Shelf supports for a 300 °C drying oven: four uprights, two on each side wall of the chamber, 6,000 a year.

The shelves slide on brackets of 6 mm wire that users move without tools. Each bracket has two hooks at the same height, one for each upright. A hook's tail is put through the upright from the front and swung up behind it through 70°. There it needs the wire's thickness plus some room to move. We want at least ten heights, no more than 50 mm apart.

The side wall is 530 mm high inside, 1 mm 304, with a 15 mm radius along its top and bottom edges. The shelf's edge passes 19.5 mm from the wall. The worst load on one hook is 120 N downward, about 13 mm in front of the upright: a front hook's share when a shelf laden with 200 N is drawn out by 220 mm. The chamber is wiped with ethanol, and hands reach past these edges.

The tails need a space behind the slots, so the upright is a hat: a 22 mm web standing off the wall, with an 11 mm foot on each side for spot welds. Its depth of 11 mm leaves 10 mm behind the web for the 6 mm wire to swing, and 8.5 mm in front before the shelf's edge.

I use 1 mm 304, like the wall, so both grow alike and no coating can flake. Under 120 N the wire bears on the slot's edge with roughly 120 / (6 × 1) = 20 MPa.

Twelve slots at 40 mm give more heights than asked. Each is 6.6 mm wide, close enough to guide the wire, and 8.5 mm high so that the hook can tilt on its way in. The rail is 496 mm long, 2 mm short of the wall's radius at each end, so it sits flat. It is punched, folded, and its edges must be deburred for the hands that pass them.

The part in OpenSCAD (millimetres):

```openscad
// Rail.

$fn = 96;

T = 1;
CHAMBER_H = 530;
COVE = 15;
RAIL_H = 11;
RAIL_W = 22;
LIP = 11;
LEVELS = 12;
LEVEL_PITCH = 40;
LEVELS_UP = 12;
HOOK_SLOT = [6.6, 8.5];

function arc(centre, r, from, to, steps = $fn / 4) =
    [for (i = [0 : steps]) let (a = from + (to - from) * i / steps)
        centre + r * [cos(a), sin(a)]];

// A sheet w wide with its outer face on y = 0, walls toward -y and lips outward.
// Every bend has an inside radius of t.
module tray_profile(w, height, lip, t = T) {
    top = [w / 2 - 2 * t, -2 * t];
    foot = [w / 2 + t, -height + 2 * t];
    right = concat(
        arc(top, 2 * t, 90, 0),
        arc(foot, t, 180, 270),
        [[w / 2 + lip, -height + t], [w / 2 + lip, -height]],
        arc(foot, 2 * t, 270, 180),
        arc(top, t, 0, 90)
    );
    left = [for (i = [len(right) - 1 : -1 : 0]) [-right[i][0], right[i][1]]];
    polygon(concat(right, left));
}

module tray(w, h, height, lip, t = T) {
    rotate([90, 0, 0])
        linear_extrude(h, center = true)
            tray_profile(w, height, lip, t);
}

module slot(width, length) {
    hull()
        for (s = [-1, 1])
            translate([0, s * (length - width) / 2])
                circle(d = width);
}

module slots(size, up, pitch, reach = 2) {
    for (i = [0 : up - 1])
        translate([0, (i - (up - 1) / 2) * pitch, 0])
            linear_extrude(2 * reach, center = true)
                slot(size[0], size[1]);
}

difference() {
    tray(RAIL_W, CHAMBER_H - 2 * COVE - 4, RAIL_H, LIP);
    translate([0, LEVELS_UP, 0])
        slots(HOOK_SLOT, LEVELS, LEVEL_PITCH);
}
```
